A micro servo has to drive a rod that lies in line with its output shaft. Design the piece between them. Zero is the top of the servo's collar; all positions are along the shaft.

The output is a 21-tooth spline, 4.8 mm over the teeth and 4.3 at the roots, from 0 to 3.0, with an M2 thread in its end. The rod's end is at 5.5. From there it is a square of 3.15 mm for 5.5 mm, cut on a 4 mm round rod, so that its corners are rounded; its end has a 0.7 mm chamfer. A bush round the rod begins at 13.9, and the space about the shaft is 9 mm across.

The servo stalls at 0.4 N m and moves a glider's tail flap 20° each way. The rod is pushed in blind from outside, after servo and coupler are in place, and must be able to come out again. Temperatures go down to −70 °C. We need 200 a year.

Both ends have to carry torque without slip, so each gets a fitting hole: a 21-tooth spline below and a 3.2 mm square above. A 1 mm web between them takes the centre screw, which pulls the coupler onto the spline.

The screw goes in through the square, so its head can be at most 3 mm across. A small-head M2 does that, and its 1.2 mm head ends 0.3 mm short of the rod. A cone at the mouth, 0.7 mm wider than the square on each side, guides the rod in blind.

Outside it is a plain 7 mm cylinder from 0.4 to 10.2, clear of the collar, the bush and the space around. That leaves 1.1 mm of wall over the spline, and 1 mm over the groove at its end. At 0.4 N m the shear over the groove is 400 × 3.5 / 174 = 8 MPa, which aluminium 7075 hardly notices.

It is turned and drilled from both ends, then the spline and the square are cut with a rotary broach, as both holes are blind. If spline and square ran right to the web, they would leave no room for the chips. So the spline ends in a groove 5 mm across and 0.5 mm wide against the web, and still grips over 2.1 mm. The square ends at 5.5, and a round 3.3 mm bore goes on from there down to the web; the rod's chamfered end stays 0.35 mm clear of the step. The bore is drilled first, from the mouth, and takes 0.05 mm off the middle of each flat, where the rod doesn't bear.

The part in OpenSCAD (millimetres):

```openscad
/*
Servo coupler. Screwed onto the servo's spline; the rod's square plugs into it.

z runs along the shaft; the top of the servo's collar lies at z = 10.8.
*/

$fn = 96;
eps = 0.01;

ROD_SQUARE = 3.2;
ROD_LEAD_IN = 0.7;
SLIP = 0.02;
// the servo's 21-tooth spline
SPLINE_D = 4.8;
SPLINE_ROOT = 4.3;
SPLINE_TEETH = 21;
SPLINE_TOP = 13.8;
COUPLER_D = 7;
COUPLER_Z = [11.2, 21];
COUPLER_FLOOR = 14.8;
SQUARE_END = 16.3;  // where the rod ends
// room for the broaches' chips: the groove's diameter and width at the spline's end; the bore under the square
CHIP_GROOVE = [5, 0.5];
CHIP_BORE = 3.3;
SCREW_BORE = 2.2;

function turned(angle, radius = 1) = radius * [cos(angle), sin(angle)];

// A round boss or hole on the z axis.
module round_z(d, bottom, top) {
    translate([0, 0, bottom])
        cylinder(d = d, h = top - bottom);
}

module spline_outline(grow = 0) {
    polygon([
        for (k = [0 : 2 * SPLINE_TEETH - 1])
            turned(180 * k / SPLINE_TEETH, (k % 2 == 1 ? SPLINE_ROOT : SPLINE_D) / 2 + grow)
    ]);
}

module coupler() {
    difference() {
        round_z(COUPLER_D, COUPLER_Z[0], COUPLER_Z[1]);

        translate([0, 0, COUPLER_Z[0] - eps])
            linear_extrude(SPLINE_TOP - COUPLER_Z[0] + eps)
                spline_outline(SLIP / 2);
        round_z(CHIP_GROOVE[0], SPLINE_TOP - CHIP_GROOVE[1], SPLINE_TOP);
        round_z(SCREW_BORE, COUPLER_Z[0] - eps, COUPLER_Z[1] + eps);
        round_z(CHIP_BORE, COUPLER_FLOOR, COUPLER_Z[1] + eps);  // drilled from the mouth, before the square is broached
        translate([-ROD_SQUARE / 2, -ROD_SQUARE / 2, SQUARE_END])
            cube([ROD_SQUARE, ROD_SQUARE, COUPLER_Z[1] - SQUARE_END + eps]);
        translate([0, 0, COUPLER_Z[1] - ROD_LEAD_IN - 0.1])
            cylinder(r1 = ROD_SQUARE / 2 - 0.1, r2 = ROD_SQUARE / 2 + ROD_LEAD_IN + eps, h = ROD_LEAD_IN + 0.1 + eps);
    }
}

coupler();
```
